Two 4 mm steel legs of a door roller's carriage have to be held for good against the ends of a hard spacer, 12.6 mm long with a 6 mm bore, that stands between them. The legs are folded 13 mm apart inside, so this part must pull them together, with roughly 1 kN. Both have a 6 mm hole; the lower one is countersunk at 90° to 8 mm on its outer face, and the rail's floor passes 2.5 mm below that face. The door's weight tilts the carriage with 10,500 Nmm, which puts 833 N sideways on each leg's hole. The upper side is open. The yearly need is 50,000, for use in road spray.

The floor 2.5 mm below rules out a nut or a full head there. I rivet the lower end into the countersink, so most of its metal lies inside the leg. Only a flat 8.2 mm head, 0.5 mm high, stands proud, and 2 mm of air remains.

The upper side has room for a 12 mm head, 2.5 mm thick, which bears on the leg while the pin is pressed in and pulls the U shut. Under the head a straight knurl, 6.06 mm across at half its depth, grips the upper leg so that the pin can't turn. The shank is 5.9 mm and slips through the spacer. At 833 N its shear is about 30 MPa, so soft C10C steel is strong enough, and it has to be soft to rivet.

The heads are 20.6 mm apart, which is what the two legs and the spacer add up to. Over the legs as folded it would be 21 mm, and such a pin would be 0.4 mm too long to clamp anything. So the lower head is riveted while the press holds both legs against the spacer.

Cold heading forms the pin from wire with little waste. It is zinc plated before riveting, which thins the zinc on the lower head.

The part in OpenSCAD (millimetres):

```openscad
// Pivot pin, drawn as riveted, with the legs closed on the spacer. Its origin is midway between them, and +z is down in the van.

$fn = 96;

PLATE_T = 4;
GAP = 12.6; // between the legs once they are closed on the spacer: its length
LEG_OUT = GAP / 2 + PLATE_T;
HEAD_H = 2.5; // the upper head
HEAD_EDGE = 0.8;
MARK_D = 2.2; // the ring that the riveting tool leaves
MARK_R = 0.8;
MARK_DEPTH = 0.15;
PIVOT_HOLE = 6;
PIVOT_SHANK = 5.9;
PIVOT_SINK = 8;
PIVOT_HEAD = 12;
PIVOT_RIVET = [8.2, 0.5]; // diameter, height
KNURL_GRIP = 0.06; // of the straight knurl, at half its depth

// The modules draw half sections, with the pin's axis along y.

// A round length along the axis.
module rod(diameter, start, end) {
    polygon([[0, start], [diameter / 2, start], [diameter / 2, end], [0, end]]);
}

// The flat head that orbital riveting spreads on a plane at z = base.
module rivet_head(base, diameter, height) {
    edge = height / 2;
    difference() {
        hull() {
            rod(diameter, base, base + height - edge);
            rod(diameter - 2 * edge, base, base + height);
            translate([diameter / 2 - edge, base + height - edge]) circle(r = edge);
        }
        translate([MARK_D / 2, base + height + MARK_R - MARK_DEPTH]) circle(r = MARK_R);
    }
}

// The head of a pin whose shank rises along z from there.
module pin_head(diameter, under) {
    hull() {
        rod(diameter, under - HEAD_H + HEAD_EDGE, under);
        rod(diameter - 2 * HEAD_EDGE, under - HEAD_H, under);
        translate([diameter / 2 - HEAD_EDGE, under - HEAD_H + HEAD_EDGE]) circle(r = HEAD_EDGE);
    }
}

// What fills a 90 degree countersink whose mouth is at z = top.
module sunk_cone(wide, narrow, top) {
    depth = (wide - narrow) / 2;
    polygon([[0, top - depth], [narrow / 2, top - depth], [wide / 2, top], [0, top]]);
}

rotate_extrude() {
    pin_head(PIVOT_HEAD, -LEG_OUT);
    rod(PIVOT_HOLE + KNURL_GRIP, -LEG_OUT, -GAP / 2); // knurled into the upper leg
    rod(PIVOT_SHANK, -GAP / 2, GAP / 2);
    rod(PIVOT_HOLE, GAP / 2, LEG_OUT);
    sunk_cone(PIVOT_SINK, PIVOT_HOLE, LEG_OUT);
    rivet_head(LEG_OUT, PIVOT_RIVET[0], PIVOT_RIVET[1]);
}
```
